Inside each end of a 500 V fuse link, a barrier must keep an arc that burns back along the silver strips from piercing the thin copper end cap, and must hold in quartz sand with grains of 0.2 mm and up. It lies in a round recess 0.4 mm deep, with a flat floor 9.17 mm across and walls that slope outward at 45°; from the recess's centre, an opening in the floor reaches out 3.1 mm with its rounded edge, and two welded tabs 0.05 mm thick lie beside it. The end cap's flat inside closes the recess and must not press on the tabs through the barrier. 400,000 a year are needed.

What counts here is resistance to an arc in very little height. Mica sheet insulates and stands the heat, and it needs no shaping beyond its outline.

The disc is 0.3 mm thick. On the 0.05 mm tabs it fills 0.35 of the 0.4 mm recess, so 0.05 mm of play remains and the end cap can't load the welds. The gap between disc and floor is never more than 0.10 mm, half the smallest grain, so the sand stays in.

At 9 mm across it drops in over the 9.17 mm floor without being forced, and the sloping wall keeps it roughly central. Even pushed to one side, it overlaps the opening by 1 mm. A plain circle has no right way round, and a steel-rule die cuts it from sheet with a cheap tool.

The model, in CadQuery:

```python
"""End disc. Mica arc barrier over the window."""

import cadquery as cq

DISC_D = 9
DISC_T = 0.3

result = cq.Workplane("XY").circle(DISC_D / 2).extrude(DISC_T)
```
